Please design the tray that carries the battery across the middle of an outdoor mobile platform. Datum: the tray's underside, at the vehicle's centre; x runs along the vehicle, y across.

- The pack is 214 mm wide in x, 80 high and 365 long, and weighs 12 kg. It slides in along y and ends at y = −198. Allow 400 N downwards for bumps.
- A sprung pawl, 12 high and 8 thick, comes out of the pack's −x side, centred at height 49. Its outer face is at y = −190.5 and must bear on the tray. An ejector pushes the pack outwards with up to 53 N.
- An electronics box, 268 long in x, rests on the tray at height 106.
- Frame members, 100 wide, are welded to both sides at x = ±110.
- Doors close the ends at y = ±203.

Its underside is open to road spray and dust. We need 300 a year.

The tray has to guide a pack, support a box and join two frame members, so one bent channel can do all three. I make it of 2 mm S235, laser-cut and bent: it welds readily to the frame and needs no dedicated tool at 300 a year. Bare S235 would rust in the road spray, so the tray is painted, inside and out, together with the frame after welding. I allow 0.1 mm for the paint on each face; the model shows the sheet without it. The sliding pack will wear the floor's paint in time, so bare spots need touching up.

The channel is 220 mm wide outside and 216 inside, which leaves the pack 1 mm a side to slide, or 0.9 mm after painting. It runs the full 406 mm between the doors. Both walls rise to height 106 and turn outwards in flanges that reach x = ±134, the full length of the box.

The pawl gets a window in the −x wall, 10 × 14 mm, 2 mm larger each way than the pawl, or 1.8 mm after painting. Its outer edge lies at y = −190.5, so the ejector holds the pawl against it without play. Paint on this edge sets the pack 0.1 mm further in, which the ejector takes up. Spread over the floor, the 400 N gives 400 × 216 / 8 / (365 × 2² / 6) = about 44 MPa.

CAD program (OpenSCAD, mm):

```openscad
// Battery bay. Here z counts from the road: the tray's underside, the brief's datum, lies at z = 101.

$fn = 96;

FRAME_T = 2;  // bare sheet; it is painted after welding
BAY_X = 110;
BAY_Y = 203;
BAY_Z = 101;
BAY_TOP = 207;
BAY_FLANGE_X = 134;
LATCH_Z = 150;
PAWL_W = 12;
PAWL_T = 8;
PAWL_BACK = 7.5;
PACK_FROM = -198;

under = BAY_TOP - FRAME_T;
margin = 20;  // the space runs this far past the flanges before it is trimmed
eps = 0.01;

// The space above the sheet's underside, in x and z; each bend has an inner radius of t.
module space(t) {
    offset(r = -t) offset(delta = t)
        offset(r = 2 * t) offset(delta = -2 * t)
            union() {
                translate([-BAY_X, BAY_Z])
                    square([2 * BAY_X, under + margin - BAY_Z]);
                translate([-BAY_FLANGE_X - margin, under])
                    square([2 * (BAY_FLANGE_X + margin), margin]);
            }
}

// The section of the bent sheet, in x and z.
module bent(t) {
    intersection() {
        difference() {
            space(t);
            offset(delta = -t) space(t);
        }
        translate([-BAY_FLANGE_X, BAY_Z - 1])
            square([2 * BAY_FLANGE_X, BAY_TOP - BAY_Z + 2]);
    }
}

difference() {
    rotate([90, 0, 0])
        linear_extrude(height = 2 * BAY_Y, center = true)
            bent(FRAME_T);

    // the ejector holds the pawl against this window's outer edge
    translate([-BAY_X - eps, PACK_FROM + PAWL_BACK, LATCH_Z - (PAWL_W + 2) / 2])
        cube([FRAME_T + 2 * eps, PAWL_T + 2, PAWL_W + 2]);
}
```
